Please design the hub of a robot's left drive wheel. Datum: the axle, with z outward from the gearbox's motor face.

- Shaft: hexagon 8 mm across flats, z 25 to 34.3, with a screw hole in its end for a 2.9 mm screw.
- The gearbox ends at z 20.2, but for two screw heads that reach z 22 and lie up to 26.4 mm from the axle. Its bearing boss, 23 mm across, reaches z 25 and must stay free; hair and dust should not find it easily. The bearing's inner ring, 12.9 mm across, stands out to z 25.2, and the hub seats on it.
- The tyre is glued on; its bore is 59.4 mm, z 21.5 to 39.5.
- A climbing lever, 8 mm wide, lies at z 39.9 to 42.9. Its 6 mm pin, 7.7 long, turns at (10, 21), and is kept in by a 7 mm washer screwed to its end from the gearbox's side. The lever points to 168 degrees when folded and to 131 when out, and must stop at both.
- A small spring folds it, hooked at (-6.3, -2.0).

Loads: 26 N on the wheel, 0.9 N m at the shaft, and up to 19 N at the lever's tip, 31 mm from its pin. 300,000 a year, damp floors.

The lever's stop sets the material. At 6.5 mm from the pin it can see 19 x 31 / 6.5 = 91 N. On a post 4.5 mm thick, loaded 1.9 mm above its foot, that is about 20 MPa, easy for glass-filled nylon. So I mould the hub in PA6-GF30, with both stops and the spring's post in one piece.

It is a cup of 60 mm, slightly larger than the tyre's bore, with a 2.5 mm face. The cup is open toward the gearbox and overlaps the bearing boss by 3 mm, so dirt has to turn a corner to reach the bearing.

A hexagon of 8.2 mm takes the torque over 9 mm of length, and the central screw, sunk in the face, only holds the hub on. The lever's pin turns in a 6.3 mm hole through a 9.6 mm boss. The spring's post has a nose that keeps the hook from slipping off; a blade in the mould forms its underside.

The model, in build123d:

```python
"""Left hub."""

from math import cos, radians, sin
from build123d import *

WALL = 2.5
DRAFT = 0.6
SHUT_OFF = 4  # the lean of an edge along which cavity and core shut on each other
CORNER = 1.4
CLEAR = 3.2
CASE_HIGH = 17.8
LID_T = 2.4
CASE_TOP = CASE_HIGH + LID_T
HUB_R = 30
TYRE_Z = (21.5, 39.5)
LEVER_PIVOT = (10, 21)
LEVER_FOLD = 168
LEVER_SWING = 37
LEVER_W = 8
LEVER_T = 3
LEVER_Z = TYRE_Z[1] + 0.4
LEVER_SPRING_L = 22
LEVER_SPRING_WAY = 247
LEVER_STOP_D = 4.5


def polar(r, angle, centre=(0, 0)):
    return centre[0] + r * cos(radians(angle)), centre[1] + r * sin(radians(angle))


def discs(d, *centres):
    with BuildSketch() as sketch:
        with Locations(*map(tuple, centres or [(0, 0)])):
            Circle(d / 2)
    return sketch.sketch


def rect(x0, x1, y0, y1, r=0, grow=0):
    """A rectangle between its edges, with corners of radius r, grown all round."""
    w, h = abs(x1 - x0) + 2 * grow, abs(y1 - y0) + 2 * grow
    with BuildSketch() as sketch:
        with Locations(((x0 + x1) / 2, (y0 + y1) / 2)):
            RectangleRounded(w, h, r) if r else Rectangle(w, h)
    return sketch.sketch


def hexagon(flats):
    with BuildSketch() as sketch:
        RegularPolygon(flats / 2, 6, major_radius=False)
    return sketch.sketch


def prism(sketch, start, end, draft=DRAFT, axis="Z"):
    """A sketch drawn from start to end along an axis, narrowing on the way. Across Y its coordinates are x, z; across X they are y, z."""
    plane, sign = {"Z": (Plane.XY, 1), "Y": (Plane.XZ, -1), "X": (Plane.YZ, 1)}[axis]
    plane = plane.offset(sign * start)
    way, solids = plane.z_dir * (sign * (end - start)), []
    for face in sketch.faces():
        solid = Solid.extrude(plane * face, way)
        if draft:
            sides = [f for f in solid.faces() if abs(f.normal_at().dot(plane.z_dir)) < 0.5]
            solid = solid.draft(sides, Plane(plane.origin, z_dir=way), draft)
        solids.append(solid)
    return solids


def wall_feet(part, level, axis=Axis.Z):
    """The inside corners in which walls meet the floor, or the roof, at a level along an axis."""
    height = lambda face: face.center(CenterOf.BOUNDING_BOX).dot(axis.direction) - level
    levels = [face for face in part.faces().filter_by(axis) if abs(height(face)) < 0.01]
    way = levels[0].normal_at().dot(axis.direction)
    walls = {edge for face in part.faces() if height(face) * way > 0.01 for edge in face.edges()}
    return ShapeList(edge for face in levels for edge in face.edges() if edge in walls)


def pad(sketch, start, end, draft=DRAFT, axis="Z"):
    add(prism(sketch, start, end, draft, axis))


def pocket(sketch, start, end, draft=DRAFT, axis="Z"):
    remove(prism(sketch, start, end, draft, axis))


def remove(solids):
    add(solids, mode=Mode.SUBTRACT)


def holes(d, centres, start, end, axis="Z"):
    """Cored holes with their mouths at start; deep ones along z are drafted."""
    pocket(discs(d, *centres), start, end, DRAFT * (axis == "Z" and abs(end - start) > 3), axis)


def nose_outline(post, d, way):
    """A nose on a spring's post, toward way, behind which the hook lies."""
    return Pos(*post) * Rot(Z=way) * rect(0, d / 2 + 1.4, -d / 4 - 0.3, d / 4 + 0.3)


def nose_core(post, d, way, start, nose):
    """The steel that comes through the plate to form the nose's underside."""
    beyond_post = prism(Pos(*post) * Rot(Z=way) * rect(d / 2 - 0.15, d + 2, -d, d), start, nose)
    return prism(nose_outline(post, d, way), nose, start, -SHUT_OFF)[0].intersect(*beyond_post)


def spring_post(post, d, way, start, foot, nose, top):
    pad(discs(d, post), foot, top)
    pad(nose_outline(post, d, way), nose, top)
    pad(nose_outline(post, d, way), nose, foot, -SHUT_OFF)
    remove(nose_core(post, d, way, start, nose))


def lever_point(along, across, angle=LEVER_FOLD):
    return polar(across, angle + 90, polar(along, angle, LEVER_PIVOT))


LEVER_HOOK = lever_point(7, LEVER_W / 2 + 0.3)
LEVER_ANCHOR = polar(LEVER_SPRING_L, LEVER_SPRING_WAY, LEVER_HOOK)
HUB_POST = (polar(1, LEVER_SPRING_WAY, LEVER_ANCHOR), 2, LEVER_SPRING_WAY, TYRE_Z[1] - WALL, LEVER_Z + 2)

low, top = TYRE_Z
beside = (LEVER_W + LEVER_STOP_D) / 2
stops = discs(LEVER_STOP_D, lever_point(13, beside), lever_point(-6.5, beside, LEVER_FOLD - LEVER_SWING))
with BuildPart() as hub:
    pad(discs(2 * HUB_R), top, low + 0.5)
    pocket(discs(2 * HUB_R - 4.4), low + 0.5, top - WALL)
    pad(discs(12.8), top - WALL, CASE_TOP + 5)
    fillet(wall_feet(hub.part, top - WALL), CORNER)
    pocket(hexagon(8.2), CASE_TOP + 5, 34.5)
    holes(6.4, [(0, 0)], top, top - WALL)
    holes(CLEAR, [(0, 0)], 34.5, top - WALL)
    pad(discs(9.6, LEVER_PIVOT), top - WALL, top - 7)
    holes(6.3, [LEVER_PIVOT], top, top - 7)
    pad(stops, top, LEVER_Z + LEVER_T)  # the lever's two stops
    spring_post(*HUB_POST[:4], top, HUB_POST[4], LEVER_Z + LEVER_T)

result = hub.part
```
